Shelf on top of a robot's elbow for the tool's valves and wiring box. Origin: centre of its pad; x forward, y left (mm).
- Pad: 60 × 96, four M6 threads at (±16, ±35).
- Wiring box, 190 × 236, 1.4 kg, centred at (−302, −21). M6 threads in its floor at (−350, 41), (−254, −21) and (−350, −121).
- Valve block, 190 × 62, 1.1 kg, centred at (−294, 134). M6 threads in its floor at (−324, 120) and (−264, 120).
- Foot of a cable ramp at (−34, 112), turned −30°: two M6 screws from above, 32 apart across it.
- A motor lies 5 mm below the pad's level, from x −49 to −224 and y −65 to 65.
- The elbow swings at up to 178°/s, so every gram counts.

Box and valves sit well behind the pad, with a motor close under the way there. A flat plate fits; a rib under its middle would hit the motor.

At 404 × 286 × 6 mm the plate weighs 1.9 kg in aluminium; steel would weigh 5.4. At the pad's rear edge the equipment and the plate's own weight give about 9 N m, or 16 MPa even if only the pad's 96 mm of width carries it. That leaves plenty for the elbow's swing.

Both units stand out over the edge by 17 to 25 mm, which saves plate and harms nothing, since their screws lie further in. Those screws come from below, behind the motor, where their heads have room. The ramp's screws go into threads in the plate, so they need no nuts.

The outline is laser-cut, the holes are drilled and tapped in a jig, and the shelf is anodised against coolant mist.

The model, in build123d:

```python
"""Valve shelf. Its origin lies 144 mm behind the pad's centre, at the pad's level: add 144 to the brief's x."""

import math
from collections import namedtuple
from build123d import *

Facing = namedtuple("Facing", "name plane")
Seat = namedtuple("Seat", "name plane steps fits points", defaults=((), ((0, 0),)))  # steps: (diameter, depth)
Holes = namedtuple("Holes", "name plane points d depth thread head reamed pitch", defaults=(0, None, False, 0))
Groove = namedtuple("Groove", "name plane d top depth points", defaults=(((0, 0),),))  # in a seat's wall
Bolting = namedtuple("Bolting", "points d length sunk", defaults=(0,))


def polar(r, angle):
    return (r * math.cos(math.radians(angle)), r * math.sin(math.radians(angle)))


def facing(way, x=0.0, y=0.0, z=0.0):
    """The plane through a point that looks along an axis. Its own x is the part's x, or y if it looks along x."""
    normal = Vector(*(float(way[1] == axis) for axis in "xyz")) * (1 if way[0] == "+" else -1)
    return Plane((x, y, z), x_dir=(0, 1, 0) if way[1] == "x" else (1, 0, 0), z_dir=normal)


PITCH = {3: 0.5, 4: 0.7, 5: 0.8, 6: 1, 8: 1.25, 10: 1.5, 12: 1.75, 20: 2.5}
CLEARANCE = {3: 3.4, 4: 4.5, 5: 5.5, 6: 6.6, 8: 9, 10: 11, 12: 13.5, 20: 22}
CAP_HEAD = {3: (5.5, 2.5), 4: (7, 3), 5: (8.5, 4), 6: (10, 5), 8: (13, 6), 10: (16, 8), 12: (18, 10), 20: (30, 17)}  # ISO 4762: head, key
LEAD_IN = 0.5


def tapped(name, plane, points, d, thread):
    return Holes(name, plane, points, d, thread + 2 * PITCH[d], thread)


def cleared(name, plane, bolting, depth):
    head = (CAP_HEAD[bolting.d][0] + 1, bolting.sunk) if bolting.sunk else None
    return Holes(name, plane, bolting.points, CLEARANCE[bolting.d], depth, head=head)


SHELF_BOLTS = Bolting([(x, y) for x in (128, 160) for y in (-35, 35)], 6, 16)
SHELF, SHELF_T = (-228, 176, -140, 146), 6
VALVE_BOX_AT = (-158, -21)
VALVE_BOX_BOLTS = Bolting([(-48, 62), (48, 0), (-48, -100)], 6, 20)
VALVES_AT = (-150, 134)
VALVES_BOLTS = Bolting([(-30, -14), (30, -14)], 6, 20)
RAMP_FOOT = Plane((110, 112, SHELF_T), (*polar(1, -30), 0), (0, 0, 1))
RAMP_BOLTS = Bolting([(0, -16), (0, 16)], 6, 12)


def outline(points, r=0.0):
    """A flat face through corner points, with its corners rounded."""
    if sum(a[0] * b[1] - b[0] * a[1] for a, b in zip(points, [*points[1:], points[0]])) < 0:
        points = points[::-1]
    face = Face(Wire.make_polygon(points))
    return face.fillet_2d(r, face.vertices()) if r else face


def oblong(x0, x1, y0, y1, r=0.0):
    return outline([(x0, y0), (x1, y0), (x1, y1), (x0, y1)], r)


def prism(face, z0, z1, plane=Plane.XY, taper=0.0, edge=0.0, mode=Mode.ADD):
    """Extrudes a face from z0 to z1 over a plane; edge rounds the far rim."""
    way = Axis(plane.offset(z0).origin, plane.z_dir * (z1 - z0))
    block = Solid.extrude(plane.offset(z0) * face, plane.z_dir * (z1 - z0))
    if taper:
        block = block.draft(block.faces().sort_by(way)[1:-1], Plane(way.position, z_dir=way.direction), taper)
    if edge:
        block = block.fillet(edge, block.faces().sort_by(way)[-1].edges())
    add(block, mode=mode)


def to_axis(points):
    return [(0, points[0][1]), *points, (0, points[-1][1])]


def lead_ins(seat):
    """(diameter, depth of its mouth) for each fit of a seat that has room for a chamfer."""
    above = [(math.inf, 0), *seat.steps]
    return [(d, top) for (d, _), (wider, top) in zip(seat.steps, above) if d in seat.fits and wider - d > 7]


def cut_profile(cut):
    if isinstance(cut, Groove):
        return to_axis([(cut.d / 2, -cut.top), (cut.d / 2, -cut.depth)])
    if isinstance(cut, Seat):
        steps, chamfers = cut.steps, dict(lead_ins(cut))
    else:
        hole = [(cut.d, cut.thread), (cut.d - (cut.pitch or PITCH[cut.d]), cut.depth)] if cut.thread else [(cut.d, cut.depth)]
        steps, chamfers = [*([cut.head] if cut.head else []), *hole], {}
    points = []
    for (d, depth), top in zip(steps, [0, *(z for _, z in steps)]):
        points += [(d / 2 + LEAD_IN, -top), (d / 2, -top - LEAD_IN)] if d in chamfers else [(d / 2, -top)]
        points.append((d / 2, -depth))
    return to_axis(points)


def machine(cuts):
    """Cuts seats and holes. Threads are plain, at their major diameter."""
    tools = [(cut, Solid.revolve(Plane.XZ * outline(cut_profile(cut)), 360, Axis.Z)) for cut in cuts if not isinstance(cut, Facing)]
    if tools:
        add([cut.plane.location * Pos(*p) * tool for cut, tool in tools for p in cut.points], mode=Mode.SUBTRACT)


def shifted(points, by):
    return [(x + by[0], y + by[1]) for x, y in points]


def bolting_at(bolting, at):
    return bolting._replace(points=shifted(bolting.points, at))


SHELF_TOP = facing("+z", z=SHELF_T)
SHELF_CUTS = [cleared("screws", SHELF_TOP, b, SHELF_T) for b in (SHELF_BOLTS, bolting_at(VALVE_BOX_BOLTS, VALVE_BOX_AT), bolting_at(VALVES_BOLTS, VALVES_AT))] + [tapped("ramp screws", RAMP_FOOT, RAMP_BOLTS.points, 6, 9)]
face = oblong(*SHELF, 3)
thick = SHELF_T
cuts = SHELF_CUTS

with BuildPart() as part:
    prism(face, 0, thick)
    machine(cuts)

result = part.part
```
